This is the outer cover on the left flank of a delivery robot's cabin, between a swinging door and the fixed rear covers. Heights are from the cabin deck, other distances from the front plane of the door jamb. The door's edge lies 38.5 mm ahead of that plane. The rear covers' edge runs from 70 mm behind it at 3 mm height to 54 mm behind at 72 mm, then slopes back to 135 mm behind at 717 mm. A trim ends at 0 and a cap begins at 700 mm; each is held by an M3 screw 3 mm behind the plane, at -15 and 712 mm, in a steel tab whose face lies 6.2 mm inside the outer surface. The jamb has M4 threads 178 mm from the robot's centreline, at 100, 308, 449 and 657 mm. Plates end 8 mm inside the outer surface at 347 to 349 and 696 to 701 mm. A capacitive strip, bonded 12 to 34 mm ahead of the plane, must feel fingers through the skin. Hands may push with 80 N. Yearly need: 1,000.

The strip must sense through the cover, so it has to be plastic and thin. ABS, injection moulded with a 2.5 mm wall, does that and allows the lugs to be moulded on.

Four slotted lugs lie on the jamb. Their screws are driven from the front, where only an open door shows them. The end lugs stand 557 mm apart and moulded ABS can be off by 0.2%, which is 1.1 mm there: if every slot left an M4 screw only 0.2 mm up or down, screws could miss their threads. So only the lug at 308 mm has such a narrow slot, and sets the height. The slots at 100, 449 and 657 mm are 6 mm wide, which leaves 1 mm each way; the farthest is 349 mm from the lug that sets the height, and can be off by 0.7 mm. These three screws have 9 mm washers under their heads, and the two rails on which each of these lugs lies stand 0.8 mm further out, as the wider slot would otherwise cut away nearly half of their 1.5 mm width. The rear edge needs no screws: a 2 mm lip, reaching 6 mm, hooks behind the rear covers. At head and foot the skin steps inward into tabs behind cap and trim, with slots that let those covers' screws pass.

A tall thin skin would give under a hand. Six ribs run across it, and two of them stop 0.2 mm from the plates' edges, so an 80 N push soon goes into the frame. In the upper half, where the skin is widest, an 11 mm deep rib follows the sloping rear edge.

The mould opens sideways, and the gate lies on the front edge.

The part in build123d (millimetres):

```python
"""Side skin left. The front faces -y, and x = 0 is the robot's centreline.

z = 0 is the ground, so the cabin deck lies at z = 313; the front plane of the jamb is y = -170.
"""

import functools
import math
from build123d import *

WALL, THIN_WALL, SEAM, SHEET = 3, 2.5, 2, 2
SIDES = (1, -1)
FRONT = (0, -1, 0)
LEFT = (1, 0, 0)
FAR = 600
LUG_W = 20  # at its root
CLEAR = {3: 3.4, 4: 4.5, 5: 5.5, 6: 6.6, 8: 9}  # clearance holes for metric screws
BODY = (216, 67, 185, 1300, -272, 85, 700)
REAR_R = 500
TRIM_Z, DECK_TOP, TIER, CAP_TOP = 288, 313, 349, 1042
DOOR_SEAM_Y = -207
DOOR_GAP = 3
CAP_Z = DECK_TOP + 2 * TIER + SEAM
SPINE_EDGE = ((-100, 280), (-100, 316), (-116, 385), (-35, 1030))
TRIM_SCREW_Y = -167
DECK_T = 4
ROOF_T = 5
PLATE_INSET = 8
DECK_Z = DECK_TOP - DECK_T
ROOF_Z = DECK_TOP + 2 * TIER - SHEET
ROOF_TOP = ROOF_Z + ROOF_T
JAMB_Y = -170
TAB_HOLE = 11
TAB_INSET = 6.2
SKIN_LUG_X, SKIN_LUG_Z, SKIN_LIP, SKIN_RIB_H = 178, (100, 308), (6, 2), 11
SKIN_SET_Z, SLOT_EXTRA = DECK_TOP + 308, 0.8  # the lug that sets the skin's height; the other slots are wider by this on each side, and take washers
SKIN_TAB, SKIN_LIP_Z = (TRIM_SCREW_Y - 14, TRIM_SCREW_Y + 50), DECK_TOP + 50
SKIN_RIBS = [DECK_TOP + 2 * TIER - 1 - TIER * k / 3 for k in range(6)]  # two of them bear on the edges of shelf and roof


def tan(angle):
    return math.tan(math.radians(angle))


def outline(*corners):
    """A polygon; a corner's third number is its radius."""
    with BuildSketch() as s:
        Polygon(*[c[:2] for c in corners], align=None)
        for x, y, *r in corners:
            if r:
                fillet(s.vertices().sort_by_distance((x, y, 0))[0], r[0])
    return s.sketch


def across(x):
    """The plane at x on which a sketch is drawn in y and z."""
    return Plane.YZ.offset(x)


def facing(y):
    """The plane at y on which a sketch is drawn in x and z; it looks to the front."""
    return Plane.XZ.offset(-y)


def level(z):
    return Plane.XY.offset(z)


def prism(plane, sketch, depth, draft=0):
    with BuildPart() as p:
        extrude(plane * sketch, amount=depth, taper=draft)
    return p.part


def block(x0, x1, y0, y1, z0, z1, mode=Mode.ADD):
    with Locations(((x0 + x1) / 2, (y0 + y1) / 2, (z0 + z1) / 2)):
        Box(abs(x1 - x0), abs(y1 - y0), abs(z1 - z0), mode=mode)


def handed(side):
    if side < 0:
        mirror(about=Plane.YZ, mode=Mode.REPLACE)


def shell(form, wall=WALL):
    add(form(0))
    add(form(wall), mode=Mode.SUBTRACT)


def lug(point, z, outward, head, plate=60, extra=0):
    """A slotted lug that a cover lays on a plate; the screw at point comes from the side named by head.

    On each side, extra widens the slot and moves the rail outward.
    """
    tip, root, slope = -7, 70, tan(0.6)
    with BuildPart() as p:
        extrude(facing(LUG_W / 2) * outline((tip, (root - tip) * slope), (root, 0), (root, WALL + root * slope), (tip, WALL + tip * slope)), amount=LUG_W)
        for way in SIDES:  # both faces have draft, so it lies on two rails, which are level as far as the plate reaches
            extrude(facing(way * (3.05 + extra)) * outline((-4, 0), (plate, 0), (root, (plate - root) * slope), (root, 1), (-4, 1)), amount=0.75, both=True)
        with BuildSketch(level(-1)):
            add(outline((tip, -8), (root, -LUG_W / 2), (root, LUG_W / 2), (tip, 8), (tip, 2.6 + extra), (0, 2.2 + extra), (0, -2.2 - extra), (tip, -2.6 - extra)))
            Circle(CLEAR[4] / 2 + extra, mode=Mode.SUBTRACT)
        extrude(amount=2 * WALL, mode=Mode.INTERSECT)
    return Plane((*point, z), outward, head) * p.part


def grow_from(form, solids):
    """Adds lugs, ribs and bosses, cut off inside the wall."""
    add([solid & form for solid in solids])


@functools.cache
def plan(inset=0, form=BODY):
    """An outline of eight tangent arcs, seen from above."""
    half, widest, hip_r, side_r, front_y, corner_r, front_r = form
    hip, side, front = Vector(half - hip_r, widest), Vector(half - side_r, widest), Vector(0, front_y + front_r)
    rear = Vector(0, widest - math.sqrt((REAR_R - hip_r) ** 2 - hip.X ** 2))
    a, b, apart = side_r - corner_r, front_r - corner_r, (front - side).length
    corner = side + (front - side).normalized().rotate(Axis.Z, -math.degrees(math.acos((a * a + apart * apart - b * b) / (2 * a * apart)))) * a
    ends = [c + (c - about).normalized() * (r - inset) for c, about, r in ((corner, front, corner_r), (corner, side, corner_r), (hip, side, hip_r), (hip, rear, hip_r))]
    ends += [Vector(-v.X, v.Y) for v in reversed(ends)]
    with BuildSketch() as s:
        with BuildLine():
            for k, r in enumerate((corner_r, side_r, hip_r, REAR_R, hip_r, side_r, corner_r, front_r)):
                RadiusArc(ends[k], ends[(k + 1) % 8], inset - r)
        make_face()
    return s.sketch


def column(inset, bottom, top):
    return prism(level(bottom), plan(inset), top - bottom)


def behind(edge, by=0):
    """All that lies behind a line of points (y, z), moved back by some millimetres."""
    line = [(y + by, z) for y, z in edge]
    return prism(across(-FAR), outline(*line, (FAR, line[-1][1]), (FAR, line[0][1])), 2 * FAR)


def skin_form(inset):
    """A column on the body's outline, moved inward by inset; the skin's wall lies between two of them."""
    return column(inset, TRIM_Z, CAP_TOP)


def skin_lugs():
    return [(SKIN_LUG_X, tier + z) for tier in (DECK_TOP, DECK_TOP + TIER) for z in SKIN_LUG_Z]


@functools.cache
def skin_bracing():
    """A lip that hooks behind the spine's covers, ribs across, and a deep rib where the skin is widest."""
    (lip_w, lip_t), step, bottom, top = SKIN_LIP, WALL + 0.3, SKIN_LIP_Z, CAP_Z - SEAM
    edge = lambda a, b: outline(*[(y + a, z) for y, z in SPINE_EDGE], *[(y + b, z) for y, z in reversed(SPINE_EDGE)])
    with BuildPart() as deep:
        extrude(across(BODY[0]) * edge(-SEAM - 1.6, -SEAM), amount=-30, taper=0.5)
        add(column(1, DECK_TOP + TIER + 4, ROOF_Z - 4) - column(THIN_WALL + SKIN_RIB_H, 0, 1100), mode=Mode.INTERSECT)
    with BuildPart() as ribs:
        for z in SKIN_RIBS:
            extrude(facing(JAMB_Y + 6) * outline((180, z - 0.45), (BODY[0], z - 0.8), (BODY[0], z + 0.8), (180, z + 0.45)), amount=-200)
        add([behind(SPINE_EDGE, -SEAM - 0.5), column(PLATE_INSET - 0.2, 0, 1100)], mode=Mode.SUBTRACT)
        add(skin_form(1), mode=Mode.INTERSECT)
    with BuildPart() as p:
        add(column(step, bottom, top) & prism(across(0), edge(-SEAM - 1, lip_w), FAR))
        add(column(1, bottom, top) & prism(across(0), edge(-SEAM - 1.6, -SEAM), FAR))
        add(column(step + lip_t, 0, 1100), mode=Mode.SUBTRACT)
        add([deep.part, ribs.part])
    return p.part


side = 1

low, high, step = DECK_Z - TAB_HOLE, ROOF_TOP + TAB_HOLE, TAB_INSET - THIN_WALL - 0.1
with BuildPart() as tabs:
    add(column(step, low - 3, high + 4))
    add(column(1, DECK_TOP + SEAM, CAP_Z - SEAM))
    add(column(THIN_WALL + step, 0, 1100), mode=Mode.SUBTRACT)
    block(0, FAR, *SKIN_TAB, 0, 1100, Mode.INTERSECT)
    block(0, FAR, -FAR, FAR, DECK_TOP + SEAM + 3, CAP_Z - SEAM - 3, Mode.SUBTRACT)
    with BuildSketch(across(170)):
        with Locations((TRIM_SCREW_Y + 1, low - 3), (TRIM_SCREW_Y + 1, high + 3)):
            SlotOverall(11, 5, rotation=90)
    extrude(amount=40, mode=Mode.SUBTRACT)
with BuildPart() as p:
    shell(skin_form, THIN_WALL)
    block(0, FAR, DOOR_SEAM_Y + DOOR_GAP / 2, FAR, DECK_TOP + SEAM, CAP_Z - SEAM, Mode.INTERSECT)
    add(behind(SPINE_EDGE, -SEAM), mode=Mode.SUBTRACT)
    add([tabs.part, skin_bracing()])
    grow_from(skin_form(1.2), [lug((x, JAMB_Y), z, LEFT, FRONT, extra=0 if z == SKIN_SET_Z else SLOT_EXTRA) for x, z in skin_lugs()])
    handed(side)

result = p.part
```
